In a furnace that weighs its crucible from below, this part joins a slim metal weighing rod to the ceramic stack that holds the crucible. Heights start at the rod's upper shoulder.

- The rod is 16 mm thick and ends in an M10 stud, 18 mm long.
- A separate sleeve round the rod, 22 mm across, ends 6 mm below the shoulder. Touching it would falsify the weight.
- The stack stands on an alumina tube, 70 mm outside and 54 mm inside, whose foot is at 22 mm. It rises 308 mm from there and must stay upright and central in an induction coil.
- The coil comes within about 70 mm above this part.
- The balance is rated at 30 kg, so allow 300 N downward.
- It works in vacuum and hot argon.
- We need 20 a year.

A 16 mm rod has to carry a 70 mm tube, so the seat widens in a cone from 40 to 84 mm. Under the middle of the tube's wall, 15 mm of metal remains.

The recess is 71 mm wide and 10 mm deep. It leaves the ceramic 0.5 mm all round and keeps it from sliding off. Its floor is cut parallel to the underside, which seats on the rod, because tilt grows up the stack: 0.1 mm across the tube becomes 0.1 x 308 / 70 = 0.4 mm at the top.

The thread runs through the full 22 mm. The 18 mm stud therefore stops 4 mm below the recess, and the seat pulls down on the rod's shoulder. That ring has 122 mm², so 300 N gives 2.5 MPa.

I turn it from 304 bar. The steel is clean in vacuum, and being non-magnetic it takes up less of the coil's stray field than mild steel would.

CAD program (CadQuery, mm):

```python
"""Pedestal seat."""

import cadquery as cq

WEIGH_THREAD = 10
SEAT_Z = 850
STEM_Z = 872

floor = STEM_Z - SEAT_Z

result = (
    cq.Workplane("XZ")
    .polyline([
        (WEIGH_THREAD / 2, 0),
        (20, 0),
        (42, floor - 8),
        (42, floor + 10),
        (35.5, floor + 10),
        (35.5, floor),
        (WEIGH_THREAD / 2, floor),
    ])
    .close()
    .revolve(360, (0, 0, 0), (0, 1, 0))
)
```
